A drone's lift motor has its magnets on the outside, turning with the bell. Design the ring that holds them and closes their magnetic circuit.

Measure down from the shoulder under the bell's rim. The bell's spigot is 104.94 mm across and 4.5 mm deep. The magnet ring, also 104.94 mm outside, lies from 6 to 34 mm, has 42 poles and weighs 125 g. A fixed guard begins at 41 mm. The bell's rim above is 120 mm across.

The motor gives 14 N m at peak and can reach 3,080 rpm unloaded. It runs in rain and spray mist. Four go in each aircraft, 80,000 a year.

The magnetic circuit needs iron behind the poles, so aluminium is out and mild steel S235 does the work cheaply. With 42 poles, half a pole is only 3.9 mm wide, so little flux passes along the ring and the wall can be fairly thin. A wall of 1.5 mm would be too thin, though: with some 0.8 T at the magnets, the flux of those 3.9 mm would crowd into it at about 2.1 T, and mild steel begins to saturate near 1.6 T. Flux would then leak out and the motor would give less torque for its current. So the wall is 2.5 mm, 110 mm outside, which brings it down to about 1.25 T. The ring weighs about 245 g, some 100 g more than with the thinner wall, and still lies under the bell's 120 mm rim; its saturation is to be measured.

Strength is no issue. At 3,080 rpm the magnets pull outward with about 670 N in all, which puts about 1.2 MPa of hoop stress in the wall; the ring's own mass adds about 2.4 MPa.

The bore is 105 mm, leaving 0.03 mm all round for adhesive. On the spigot, 14 N m shears the bond at about 0.2 MPa. A length of 37 mm covers the magnets with 3 mm to spare and stays 4 mm off the guard. It is a plain sleeve, turned from tube so that bore and outside run true, with 0.3 mm edge breaks and paint against rust. The bore is masked, as a coat of paint would fill the 0.03 mm left for adhesive; there the adhesive, spread over the whole bore, keeps the rust off.

The part in CadQuery (millimetres):

```python
"""Rotor can. z points up: the bell's shoulder is at z = 84, and the can reaches down from it to z = 47."""

import cadquery as cq

CAN_D = 110  # a wall of 2.5 mm, so that the poles' flux doesn't saturate it
CAN_BORE = 105
CAN_Z = 47
BELL_Z = 84


def sleeve(bore, d, z0, z1, edge):
    """A plain sleeve with its four edges broken."""
    return (
        cq.Workplane("XY", origin=(0, 0, z0))
        .circle(d / 2)
        .circle(bore / 2)
        .extrude(z1 - z0)
        .faces("<Z or >Z")
        .edges()
        .chamfer(edge)
    )


CAN = (CAN_BORE, CAN_D, CAN_Z, BELL_Z, 0.3)

result = sleeve(*CAN)
```
